Up to five soft balls, 203 mm across, lie in a robot's bin. A paddle driven from below sweeps them out of the front, while the driver watches from several metres away and must see the balls past it.

Datum: the drive's axis, on the bin's centreline.
- Bracket behind the paddle: a face 15 mm wide, up to 160 mm above the axis, with M5 threads at 45, 95 and 145 mm.
- Bin floor: top 11.5 mm above the axis. The paddle may not rub on it.
- Side walls: 237 mm to each side. Lowest part overhead: 246 mm above the axis.
- No ball may slip past.
- Force: 69 N in normal use, 207 N at stall, on one ball touching a side wall.
- Quantity: one a year.

Seeing the balls rules out metal, and repeated knocks rule out acrylic, so the paddle is clear polycarbonate sheet, routed to outline.

It is 360 mm wide, which leaves 57 mm at each wall. A ball that touches the wall has its centre 135 mm out, so the paddle still meets it squarely. The 170 mm height runs from 20 to 190 mm above the axis: 8.5 mm clear of the floor, and well past the ball's centre at 113.

The outer ball decides the thickness. At stall it bends the sheet beside the bracket with 207 N x 128 mm = 26 N m. On 6 mm that is 26 MPa, under half of what polycarbonate yields at. At 69 N it gives about 7 mm where the ball touches, which soft balls don't mind.

Three 6 mm holes leave play round the M5 screws. The corners are rounded to 12 mm so they don't cut the balls.

The model, in OpenSCAD:

```openscad
// Pusher paddle. The origin is the middle of the sheet, 105 mm above the drive's axis; y runs across the bin, z up.

$fn = 96;

clear_5 = 5.5;  // clearance hole, ISO 273 medium
paddle = [6, 360, 170];
paddle_z = 105;
paddle_screws = [45, 95, 145];
thickness = paddle[0];
size = [paddle[1], paddle[2]];
drilled = clear_5 + 0.5;
corner = 12;

module sheet() {
    difference() {
        offset(r = corner)
            square([size[0] - 2 * corner, size[1] - 2 * corner], center = true);
        for (z = paddle_screws)
            translate([0, z - paddle_z])
                circle(d = drilled);
    }
}

rotate([90, 0, 90])
    linear_extrude(height = thickness, center = true)
        sheet();
```
